Design a post that does three jobs on a drone's body: clamp the upper frame plate to an arm root, hold a plastic shell down, and carry the canopy. Zero is the plate's top face.

Below zero come the plate, 1.5 mm thick with a 4.1 mm hole, and then the arm root with an M4 thread 7 mm deep. The shell's deck is 1 mm thick, has a 7.5 mm hole, and its top face lies at +13 mm. The canopy's underside rests at +29.4 mm. Its 1.1 mm tab has a 3.4 mm hole for an M3 screw from above.

The post shares 0.7 kN of sideways arm load with a second M4 screw, by clamping; allow 1.8 kN of clamp force. It is fitted from above with a spanner and lives outdoors. 600 a year.

Each of the three heights becomes a shoulder, so this is a turned part. The 7 mm shank seats on the plate and passes the shell's hole. At 13 mm it steps out to a 10 mm collar that holds the deck down, and the collar's top at 29.4 mm carries the canopy.

The M4 stud is 8 mm long. Its first 1.5 mm, inside the plate, is undercut to 3 mm so that the shoulder can seat fully. That neck is the weakest section: 1.8 kN over 7.1 mm² is about 255 MPa of tension. The spanner also twists it: with a thread friction of 0.15, the thread takes about 0.76 Nm, which adds about 143 MPa of shear. Together they equal about 355 MPa. 6061 would yield, at about 275 MPa, so I use 7075-T6, which yields at about 500 MPa. Two flats 8 mm apart on the top 8 mm take a spanner. The top is tapped M3, 8 mm deep. The post stays bare, since the canopy shelters it.

CAD program (CadQuery, mm):

```python
"""Canopy post. It screws the upper plate to a fork, holds the upper shell down and carries the canopy."""

import cadquery as cq

DECK_Z = 542.5
PLATE_T = 1.5
FORK_Z = (496, 528)
CANOPY_WALL = 1.1
TAB_Z = 560
POST_D, POST_COLLAR_D, POST_FLATS, POST_STUD = 7, 10, 8, 8

POST_H = TAB_Z - CANOPY_WALL - FORK_Z[1] - PLATE_T
POST_COLLAR_Z = DECK_Z - FORK_Z[1] - PLATE_T
POST_PROFILE = [(0, -POST_STUD), (1.6, -POST_STUD), (2, 0.4 - POST_STUD), (2, -1.5), (1.5, -1.5), (1.5, 0), (POST_D / 2, 0), (POST_D / 2, POST_COLLAR_Z),
                (POST_COLLAR_D / 2, POST_COLLAR_Z), (POST_COLLAR_D / 2, POST_H), (0, POST_H)]


def tapped(body, d, thread):
    """A blind thread at its major diameter, with the tap drill's end beyond it."""
    pitch = {2.5: 0.45, 3: 0.5, 4: 0.7}[d]
    body = body.faces(">Z").workplane(origin=(0, 0, 0)).hole(d, thread)
    return body.faces(">Z").workplane(origin=(0, 0, 0)).hole(d - pitch, thread + 4 * pitch)


post = (
    cq.Workplane("XZ")
    .polyline(POST_PROFILE)
    .close()
    .revolve(360, (0, 0, 0), (0, 1, 0))
)

flat_x = (POST_FLATS + POST_COLLAR_D) / 2
flats = (
    cq.Workplane("XY", origin=(0, 0, POST_H - 8))
    .pushPoints([(-flat_x, 0), (flat_x, 0)])
    .rect(POST_COLLAR_D, POST_COLLAR_D)
    .extrude(8)
)
post = post.cut(flats)

result = tapped(post, 3, 8)
```
